We need the fixed core of an outrunner motor that turns a drone's propeller directly: 480 a year, outdoors.

Take z = 0 on top of the deck that it stands on. The deck is 3.5 mm thick, with a 24 mm centre bore and four M3 screws from below on a 31 mm circle, at 45° to x. The screws reach 6.5 mm above the deck.

The stator has a 36 mm bore and stands from z = 7 to 25. Its windings overhang 2.5 mm at each end. Three phase leads, 4.2 mm thick, come up through the deck at x = −23.5, y = −7, 0 and 7.

A 6 mm shaft runs in two 626 bearings (6 × 19 × 6 mm), whose outer faces are at z = −2 and z = 25. A rotating ring, 64.4 mm inside, comes down to z = 1.

Thrust pulls the shaft up with 93 N, through the lower bearing. Peak torque is 3 N·m.

All the seats are concentric, so the base is turned from 6061: stator seat and upper bearing seat in one chucking, pilot and lower seat in the second.

The 35.95 mm tube leaves a thin glue line in the stator. Over its 18 mm height the bond sees only 0.08 MPa at 3 N·m. Bearing seats, 6 mm deep, are cut from both ends and leave a 16.5 mm bore between them. Its lower shoulder takes the 93 N of thrust from the outer ring.

A 23.95 mm pilot, 2 mm long, centres the base in the deck. The flange is 61 mm across and 2 mm thick, which clears the rotating ring by 1.7 mm and the windings by 2.5 mm. A 40 mm step carries the stator at z = 7 and leaves 3 mm of wall outside the M3 holes, whose 7.5 mm of thread ends just above it. The three 5 mm lead holes pass through the flange just outside that step.

CAD program (FreeCAD, mm):

```python
"""Motor base. The deck's top is at z = 11 here (POD_TOP), so every height is 11 mm more than in the brief."""

import math
import FreeCAD as App
import Part
from FreeCAD import Vector

PITCH = {3: 0.5, 4: 0.7, 8: 1.25, 10: 1}
PILOT_PAST = 2  # a blind hole is drilled this far past its thread
SLEEVE_PLAY = 0.05
POD_TOP = 11
PHASE_X, PHASE_STEP, PHASE_HOLE = -23.5, 7, 5
BASE_PILOT_D, BASE_FLANGE_D, BASE_FLANGE_T, BASE_STEP_D = 24, 61, 2, 40
BASE_SCREW_PCD, BASE_THREAD = 31, 7.5
BEARING_OD = 19
BEARING_W = 6
BEARING_Z = (9, 30)
BEARING_SHOULDER_D, BEARING_GRIP = 16.5, 0.01  # a light press, with retaining compound
STATOR_BORE = 36
STATOR_Z = 18
GLUE_GAP = 0.05


def turn(point, angle):
    """A point of the plane, turned about the origin."""
    c, s = math.cos(math.radians(angle)), math.sin(math.radians(angle))
    return (point[0] * c - point[1] * s, point[0] * s + point[1] * c)


def tapped(d, depth, point):
    """A blind tapped hole, up from point."""
    thread = Part.makeCylinder(d / 2, depth, point)
    pilot = Part.makeCylinder((d - PITCH[d]) / 2, depth + PILOT_PAST, point)
    return thread.fuse(pilot)


BASE_SCREWS = [turn((BASE_SCREW_PCD / 2, 0), a) for a in (45, 135, 225, 315)]
PHASE_HOLES = [(PHASE_X, k * PHASE_STEP) for k in (-1, 0, 1)]
BASE_BOTTOM, BASE_TOP = BEARING_Z[0], BEARING_Z[1] + BEARING_W

steps = []
for d, z0, z1 in ((BASE_PILOT_D - SLEEVE_PLAY, BASE_BOTTOM, POD_TOP), (BASE_FLANGE_D, POD_TOP, POD_TOP + BASE_FLANGE_T),
                  (BASE_STEP_D, POD_TOP, STATOR_Z), (STATOR_BORE - GLUE_GAP, STATOR_Z, BASE_TOP)):
    steps.append(Part.makeCylinder(d / 2, z1 - z0, Vector(0, 0, z0)))
base = steps[0].multiFuse(steps[1:]).removeSplitter()

base = base.cut(Part.makeCylinder(BEARING_SHOULDER_D / 2, BASE_TOP - BASE_BOTTOM, Vector(0, 0, BASE_BOTTOM)))
for z in BEARING_Z:
    base = base.cut(Part.makeCylinder((BEARING_OD - BEARING_GRIP) / 2, BEARING_W, Vector(0, 0, z)))
base = base.removeSplitter()

rims = [e for e in base.Edges
        if min(abs(e.CenterOfMass.z - BASE_BOTTOM), abs(e.CenterOfMass.z - BASE_TOP)) < 1e-4]
base = base.makeChamfer(0.4, rims)

for x, y in BASE_SCREWS:
    base = base.cut(tapped(3, BASE_THREAD, Vector(x, y, POD_TOP)))
for x, y in PHASE_HOLES:
    base = base.cut(Part.makeCylinder(PHASE_HOLE / 2, BASE_FLANGE_T, Vector(x, y, POD_TOP)))

result = base
Part.show(result)
```
